This is the upper housing of a desk robot's round base, and it holds the turning body captive. Heights are from the floor and positions from the centre, with the front at -y. A ring 52 mm across and 2 mm thick turns with its underside at 20 mm; the body's 43 mm foot reaches it from above, and the body's underside is at 25 mm. A keeper plate closes the ring in from below: its top is at 20 mm, with 6.6 mm sockets, 2 mm deep, at radius 35 mm and 60, 150, 210 and 300°. A cover meets the shell at 3.6 mm, with screws at radius 40.5 mm and 15, 120 and 240°; its screw bosses rise to 4.6 mm, and the lip inside its edge to 6.1 mm, with a notch 2.4 mm wide outward of each screw. A USB-C inlet faces -x at 11.8 mm height; its plug's grip is 12.35 x 6.5 mm. A charge lamp shines out beside it, at y = 9 mm and 11 mm height. The power lead runs along y under the roof and is tied to the shell at x = -5.5 and y = -33 mm, 15.4 mm up. The body presses down with 50 N and tips with 1.7 N m. Stay within 110 mm diameter. Indoor use; 25 a year.

The shell has to hold the ring down without pinching it. The groove is 52.4 mm across and 2.4 mm deep, which leaves 0.4 mm across the diameter and 0.4 mm in height for a ring that must turn freely in a print. Above it a 1.6 mm roof reaches in to a 44 mm opening: the foot passes with 0.5 mm a side, the ring cannot.

I print it in PLA, on its top. The groove's roof is then a top face in whole layers; the rounded edge lies on supports. The wall is 1.8 mm. A 58 mm land surrounds the groove, and 6 mm ribs carry the load from it to the wall.

Four 6 mm bosses enter the keeper's sockets with 0.3 mm a side. Three posts take the cover's screws, each tied to the wall by a web. The inlet opening is 13.4 x 7.6 mm, about 0.5 mm clear of the plug all round.

The part in CadQuery (millimetres):

```python
"""Base shell."""

import cadquery as cq

Z = cq.Vector(0, 0, 1)
WALL = 1.8  # four beads
RIB = 1.2  # from the top down to the root of the cable tie's saddle
RUN_PLAY = 0.5  # a side, where printed faces pass each other
LEAD_IN = 0.4
SEAM = 0.3  # broken edge where two shells meet
SHORT = 6
LONG = 8
PILOT_D = 1.6
BOSS_D = 6
SADDLE_W, SADDLE_L, SADDLE_BAR, TUNNEL_L, TUNNEL_H = 5.4, 7, 1.6, 3.6, 2
BASE_D, BASE_TOP, BASE_TOP_R, BASE_LOW_R, BASE_WIDEST = 94, 24, 12, 7, 5.5
BASE_SEAM = 3.6
LIP_H = 2.5
POST_RADIUS, POST_ANGLES, POST_FOOT = 40.5, (15, 120, 240), 4.6  # uneven, so that the cover fits one way only
BASE_TIE = (-5.5, -33, 15.4)
CELL_T = 5
TAPE = (30, 40, 0.8)
CELL_SWELL = 2  # free over the pack, twice what it swells in its life
USB_W, USB_H, USB_AXIS = 13.4, 7.6, 1.6  # passes the grip of a USB-C plug, 12.35 x 6.5
LAMP_AT, LAMP_HOLE = (-12, 9), 1.6  # charge lamp on the power board, and its window beside the inlet
TABLE_D = 43
RING_D = 52
RING_T = 2
RING_PLAY, RING_FLOAT, RING_ROOF = 0.4, 0.4, 1.6  # across the rim; up and down; the base's roof over the rim
RING_Z = BASE_TOP - RING_ROOF - RING_FLOAT - RING_T
KEEPER_D = 58
KEEPER_EAR = 1.6
KEEPER_RADIUS, KEEPER_ANGLES = 35, (60, 150, 210, 300)  # its screws, clear of the cells
KEEPER_Z = BASE_SEAM + TAPE[2] + 2 * CELL_T + CELL_SWELL
BOARD_T = 1.6
POWER_Z = 8.6


def spokes(radius, angles):
    """Places round the z axis, each with its x pointing outward."""
    return [
        cq.Location((0, 0, 0), (0, 0, 1), angle) * cq.Location((radius, 0, 0))
        for angle in angles
    ]


def level(z):
    return cq.Workplane("XY", origin=(0, 0, z))


def bore(body, at, way, d, depth, lead=LEAD_IN):
    """A hole with a lead-in at its mouth."""
    return body.cut(cq.Solid.makeCylinder(d / 2, depth, at, way)).cut(
        cq.Solid.makeCone(d / 2 + lead, d / 2, lead, at, way)
    )


def pilot(body, at, way, depth):
    return bore(body, at, way, PILOT_D, depth, lead=0.3)


def saddle(plane, height):
    """The wires lie along y on this plane; a cable tie goes round them through the tunnel."""
    tunnel = (
        cq.Workplane(plane)
        .workplane(offset=-SADDLE_BAR)
        .rect(SADDLE_W, TUNNEL_L)
        .extrude(-TUNNEL_H)
    )
    return cq.Workplane(plane).rect(SADDLE_W, SADDLE_L).extrude(-height).cut(tunnel)


BASE_SADDLE = cq.Plane(origin=BASE_TIE, xDir=(-1, 0, 0), normal=(0, 0, -1))
POSTS, KEEPER_EARS = spokes(POST_RADIUS, POST_ANGLES), spokes(KEEPER_RADIUS, KEEPER_ANGLES)

skin = (
    level(BASE_WIDEST - BASE_LOW_R)
    .circle(BASE_D / 2)
    .extrude(BASE_TOP - BASE_WIDEST + BASE_LOW_R)
    .faces(">Z")
    .edges()
    .fillet(BASE_TOP_R)
    .faces("<Z")
    .edges()
    .fillet(BASE_LOW_R)
)
inner = BASE_D / 2 - WALL
room = (
    cq.Workplane("XY")
    .circle(inner)
    .extrude(BASE_TOP - WALL)
    .faces(">Z")
    .edges()
    .fillet(BASE_TOP_R - WALL)
)
shell = (
    skin.cut(level(BASE_SEAM).rect(2 * BASE_D, 2 * BASE_D).extrude(-BASE_D))
    .faces("<Z")
    .edges()
    .chamfer(SEAM)
    .cut(room)
)

# posts for the cover, each with a web that keys the cover's lip
web = BASE_D / 2 - POST_RADIUS
posts = (
    level(POST_FOOT)
    .pushPoints(POSTS)
    .circle(BOSS_D / 2)
    .extrude(BASE_TOP)
    .union(level(POST_FOOT).pushPoints(POSTS).rect(web, WALL, centered=(False, True)).extrude(BASE_TOP))
    .union(
        level(BASE_SEAM + LIP_H + RUN_PLAY)
        .pushPoints(POSTS)
        .rect(web, BOSS_D, centered=(False, True))
        .extrude(BASE_TOP)
    )
)

# land for the keeper, with ribs that carry the torso's weight to the wall
land = level(RING_Z).circle(KEEPER_D / 2).extrude(BASE_TOP - RING_Z)
for spoke in spokes(0, POST_ANGLES + KEEPER_ANGLES):
    land = land.union(
        level(RING_Z)
        .pushPoints([spoke])
        .rect(BASE_D / 2, BOSS_D, centered=(False, True))
        .extrude(BASE_TOP - RING_Z)
    )
shell = shell.union(posts).union(land).intersect(skin)
for post in POSTS:
    shell = pilot(shell, cq.Vector(post.toTuple()[0]) + Z * POST_FOOT, Z, LONG)

# bosses that locate the keeper and take its screws
foot_z = KEEPER_Z + KEEPER_EAR
shell = shell.union(
    level(foot_z).pushPoints(KEEPER_EARS).circle(BOSS_D / 2).extrude(RING_Z - foot_z)
)
for ear in KEEPER_EARS:
    shell = pilot(shell, cq.Vector(ear.toTuple()[0]) + Z * foot_z, Z, SHORT - KEEPER_EAR + 0.6)

# groove for the thrust ring, whose rim the roof holds down, and the opening for the frame's foot
shell = bore(shell, Z * RING_Z, Z, RING_D + RING_PLAY, RING_T + RING_FLOAT)
shell = bore(shell, Z * BASE_TOP, Z * -1, TABLE_D + 2 * RUN_PLAY, WALL)
shell = shell.union(saddle(BASE_SADDLE, BASE_TOP - RIB - BASE_TIE[2]))

# charging inlet and the charge lamp's window
side = cq.Plane.named("YZ", origin=(-BASE_D / 2, 0, 0))
inlet = (
    cq.Workplane(side)
    .center(0, POWER_Z + BOARD_T + USB_AXIS)
    .rect(USB_W, USB_H)
    .extrude(2 * WALL)
    .edges("|X")
    .fillet(2)
)
window = (
    cq.Workplane(side)
    .center(LAMP_AT[1], POWER_Z + BOARD_T + LAMP_HOLE / 2)
    .circle(LAMP_HOLE / 2)
    .extrude(2 * WALL)
)

result = shell.cut(inlet).cut(window)
```
